This plate closes a cam gearbox at the rear and bolts it to the machine. Positions are across/up in mm from the middle of the bottom edge, seen from behind; depths are from the front face.

- Machine: M12 at (-146,30), (146,30), (-124,398), (152,398), adjustable upward and downward; 6 mm pins at (170,100), (170,375).
- Housing, in front: M6 at (±145,180), (±145,78), (±57,50), (-82,397), (120,409), (-116,345), (166,335), (-118,280), (168,280), (25,441); 8 mm dowels at (-117,312), (167,232).
- Behind, all seated at depth 14: bearing carrier at (25,280), spigot 60, 4.7 kN backward, six M5 on 70 from 30°; input carrier at (-52.9,325), spigot 68, four M5 on 77 from 45°, its 62 mm bearing seated at depth 1.5; adapter, M8 at (-168,379), (-168,256), (16,368), (-49,256), 8 mm dowels at (-168,357), (-168,278).
- Pivot at (-20,386): 22 mm seat, 32 mm nut at depth 12, 2 kN acting 44.5 mm in front.
- Oil in front; unit 75 kg; 150 a year.

Nearly everything here is a position, so one flat piece with all its bores cut in one set-up is the safest form. Plain S235 is enough. It is sawn from wide flat, milled, ground on both faces and blackened.

The plate is 356 × 457 mm, which takes in all the machine's screws and pins. It is 14.5 mm thick, with a 0.5 mm deep seat for the parts behind. The M6 heads stand on 7.5 mm of steel and end at 13.5 mm, below that seat, so the adapter can lie over them.

Where oil lies in front, the threads for carriers and adapter are blind: M5 goes 11 mm deep and leaves 3 mm. Upright slots of 14 × 40 mm let the M12 screws shift 14 mm either way and let the plate tilt for alignment, except at (-124,398). There the adapter's top edge, 389 mm up, covers the lowest 11 mm of the slot, so the bare shank can go down only 3 mm. With its head behind, the screw cannot go down at all: an 18 mm head already touches that edge, and a 24 mm washer overlaps it by 3 mm. The full travel needs a notch in that edge, 30 mm wide about -124 and down to 370 mm, which also clears a 24 mm washer. It is asked of the adapter's designer, and the adapter needs it before the unit is made. The seat ends at 390 mm, 1 mm above the adapter, which lies flat with or without the notch. A seat up to 415 mm would hold a machine pad behind this slot 0.5 mm off the plate; above 390 mm the pad meets the full thickness. A pad or washer that reaches lower, into the notch, needs a 0.5 mm shim under that part; a 24 mm washer does so unless the screw is at least 4 mm up. A 55 mm lip holds the input bearing at depth 1.5. Bores that take an O-ring have 30° lead-ins. Two M8 threads in the top edge take lifting eyes.

CAD program (build123d, mm):

```python
"""Mounting plate."""

from math import cos, radians, sin, tan
from build123d import *

def polar(r, angle, at=(0, 0)):
    return (at[0] + r * cos(radians(angle)), at[1] + r * sin(radians(angle)))


def circle_of(d, count, start=0, at=(0, 0)):
    return [polar(d / 2, start + 360 / count * i, at) for i in range(count)]


CAM = CAM_Y, CAM_Z = 25, 280
MODULE = 2.5
TEETH = 36
INPUT = polar(MODULE * TEETH, 150, CAM)
PIVOT = (-20, 386)
TIGHT = 0.02
LEAD_IN = 0.6  # a side, at 30 degrees, where a seal enters a bore
DOWEL_D = 8
DOWEL_SEAT = DOWEL_D - TIGHT  # in the plate; housing and adapter are reamed H7
M5_DEPTH = 11
M8_DEPTH = 12
M6_SINK_D = 11
PLATE_W, PLATE_H, PLATE_T, PLATE_R, SEAT_X, SEAT_R = 356, 457, 14.5, 2, 14, 10
SEAT = [(-188, 237), (79, 237), (129, 267), (129, 365), (60, 390), (-188, 390)]  # shallow seat of adapter and carrier; ends 1 above the adapter, to leave a machine pad the full thickness
SLOT_W, SLOT_L, SLOTS = 14, 40, [(-146, 30), (146, 30), (-124, 398), (152, 398)]  # for the machine's M12 screws
PIN_HOLE_D, PIN_HOLES = 6, [(170, 100), (170, 375)]  # dowelled to the machine
EYES, EYE_DEPTH = (-155, 155), 16  # M8 in the top edge
CASE_SCREWS = [(-145, 180), (145, 180), (-145, 78), (145, 78), (-57, 50), (57, 50), (-82, 397), (120, 409),
               (-116, 345), (166, 335), (-118, CAM_Z), (168, CAM_Z), (CAM_Y, 441)]
CASE_DOWELS, CASE_SEAT_X = [(-117, 312), (167, 232)], 7.5
NUT_RECESS_D, NUT_X, PIVOT_BORE, INPUT_X, LIP_D, DOWEL_DEPTH = 43, 12, 22, 1.5, 55, 10
INPUT_SPIGOT = 68
INPUT_PCD = 77
INPUT_SCREWS = circle_of(INPUT_PCD, 4, 45, INPUT)
OUTER_SCREWS, INNER_SCREWS, ADAPTER_DOWELS = [(-168, 379), (-168, 256)], [(16, 368), (-49, 256)], [(-168, 357), (-168, 278)]
CARRIER_SPIGOT = 60
CARRIER_PCD = 70
M6_HOLE = 6.6


def section(outside, inside=()):
    """Half section of a turned piece from (diameter, z) points; solid if it has no inside."""
    inside = inside or [(0, outside[0][1]), (0, outside[-1][1])]
    return Face(Wire.make_polygon([(d / 2, 0, z) for d, z in [*outside, *inside[::-1]]]))


def lead_in(d):
    """The mouth of a bore that opens toward +z."""
    return Solid.revolve(section([(d, -LEAD_IN / tan(radians(30))), (d + 2 * LEAD_IN, 0)]), 360, Axis.Z)


def rounded(points, radii):
    """A polygon with round corners."""
    face = Face(Wire.make_polygon(points))
    for point, r in zip(points, radii if isinstance(radii, tuple) else [radii] * len(points)):
        face = face.fillet_2d(r, [face.vertices().sort_by_distance(point)[0]])
    return face if face.normal_at().Z > 0 else -face


with BuildPart() as plate:
    with BuildSketch():
        with Locations((0, PLATE_H / 2)):
            RectangleRounded(PLATE_W, PLATE_H, PLATE_R)
        with Locations(SLOTS):
            SlotOverall(SLOT_L, SLOT_W, rotation=90, mode=Mode.SUBTRACT)
    extrude(amount=PLATE_T)
    extrude(Pos(Z=SEAT_X) * rounded(SEAT, SEAT_R), PLATE_T, mode=Mode.SUBTRACT)
    with Locations(Pos(Z=PLATE_T)):
        with Locations(CAM):
            Hole(CARRIER_SPIGOT / 2)
        with Locations(INPUT):
            CounterBoreHole(LIP_D / 2, INPUT_SPIGOT / 2, PLATE_T - INPUT_X)
        with Locations(PIVOT):
            CounterBoreHole(PIVOT_BORE / 2, NUT_RECESS_D / 2, PLATE_T - NUT_X)
        with Locations(CASE_SCREWS):
            CounterBoreHole(M6_HOLE / 2, M6_SINK_D / 2, PLATE_T - CASE_SEAT_X)
        with Locations(CASE_DOWELS):
            Hole(DOWEL_SEAT / 2)
        with Locations(ADAPTER_DOWELS):
            Hole(DOWEL_SEAT / 2, DOWEL_DEPTH)
        with Locations(PIN_HOLES):
            Hole(PIN_HOLE_D / 2)
        with Locations(OUTER_SCREWS):
            Hole(4)
    with Locations(Pos(Z=SEAT_X)):  # blind threads, because oil lies in front of the plate
        with Locations(circle_of(CARRIER_PCD, 6, 30, CAM) + INPUT_SCREWS):
            Hole(2.5, M5_DEPTH)
        with Locations(INNER_SCREWS):
            Hole(4, M8_DEPTH)
    add([Pos(*CAM, SEAT_X) * lead_in(CARRIER_SPIGOT), Pos(*INPUT, SEAT_X) * lead_in(INPUT_SPIGOT), Pos(PIVOT) * Rot(X=180) * lead_in(PIVOT_BORE)], mode=Mode.SUBTRACT)
    with Locations([Plane((y, PLATE_H, PLATE_T / 2), z_dir=(0, 1, 0)) for y in EYES]):
        Hole(4, EYE_DEPTH)

result = plate.part
```
